Halfway up the moving upper arm of a welding robot, this piece covers the cable harness and carries the two clamps that hold it. The arm offers a flat pad with four M8 threads at ±41.5 mm across and ±12 mm along; their centre, on the pad's face, is the datum. A channel 67 mm wide and 38 mm deep runs up the arm through the middle of the pad, and the leads lie in it. Each clamp is a saddle on the arm's side of the piece, 10 mm wide, drawn up by two M4 screws 88 mm apart. The lower one sits 55 mm below the datum, in the plane of the pad. The upper one sits 40 mm above it and 15 mm out from the pad, and must lead the harness away from the arm at 50° to clear the elbow joint. The harness tugs at both clamps as the joints move, and spatter lands on the outside. We build 400 robots a year.

One bent sheet can cover the leads and set both clamp angles, so a separate bracket for the upper clamp is not needed. It is 3 mm DC01 steel, laser-cut, bent once and painted. DC01 takes an inside radius of one thickness without cracking.

The flat part lies on the pad and runs on downward to the lower clamp. It is 100 mm wide at the pad and widens to 114 mm at the clamp. Four 9 mm holes take the M8 screws.

The bend starts 25 mm above the datum and turns the lip outward by 50°, the angle at which the harness must leave. The lip is 100 mm wide and 25 mm long. Its clamp holes lie 17 mm from the end of the bend, so the 10 mm saddle rests on flat metal with 3 mm left at the edge. The leads leave along the rounded side of the bend and meet no cut edge there.

The model, in CadQuery:

```python
"""Harness plate. z runs up the arm and y away from it; the datum, the centre of the four M8 threads on the pad's face, is at (0, 156, 204)."""

import cadquery as cq

CLEAR = {3: 3.4, 4: 4.5, 5: 5.5, 6: 6.6, 8: 9, 10: 11, 12: 13.5, 16: 18}


def corners_of(du, dv, centre=(0, 0)):
    return [(centre[0] + su * du, centre[1] + sv * dv) for su, sv in ((1, 1), (-1, 1), (-1, -1), (1, -1))]


PLATE_Y, PLATE_T, PLATE_SPOTS = 156, 3, corners_of(41.5, 12, (0, 204))
CLAMP_PITCH = 44
CLAMP_Z = 149
PLATE_TOP = 229
PLATE_KINK = 50
CLAMP_V = 17
FLANGE_W, FLANGE_L = 100, 25
# The bend has an inside radius of one thickness.
HINGE = (0, PLATE_Y + 2 * PLATE_T, PLATE_TOP)

plate = (
    cq.Workplane("XZ", origin=(0, PLATE_Y, 0))
    .polyline([(-49, 138), (49, 138), (57, 146), (57, 170), (50, 184), (50, PLATE_TOP),
               (-50, PLATE_TOP), (-50, 184), (-57, 170), (-57, 146)])
    .close()
    .extrude(-PLATE_T)
    .edges("|Y and (not >Z)")
    .fillet(3)
    .pushPoints(PLATE_SPOTS)
    .hole(CLEAR[8])
    .pushPoints([(s * CLAMP_PITCH, CLAMP_Z) for s in (1, -1)])
    .hole(CLEAR[4])
)

bend = (
    cq.Workplane("XY", origin=HINGE)
    .center(0, 0)
    .moveTo(0, -1.5 * PLATE_T)
    .rect(FLANGE_W, PLATE_T)
    .revolve(PLATE_KINK, (0, 0, 0), (-1, 0, 0))
)

# The flange is drawn flat above the plate, then turned about the hinge.
flange = (
    cq.Workplane("XZ", origin=(0, PLATE_Y, PLATE_TOP))
    .moveTo(0, FLANGE_L / 2)
    .rect(FLANGE_W, FLANGE_L)
    .extrude(-PLATE_T)
    .edges("|Y and >Z")
    .fillet(5)
    .pushPoints([(s * CLAMP_PITCH, CLAMP_V) for s in (1, -1)])
    .hole(CLEAR[4])
    .rotate(HINGE, (1, HINGE[1], HINGE[2]), -PLATE_KINK)
)

result = plate.union(bend).union(flange)
```
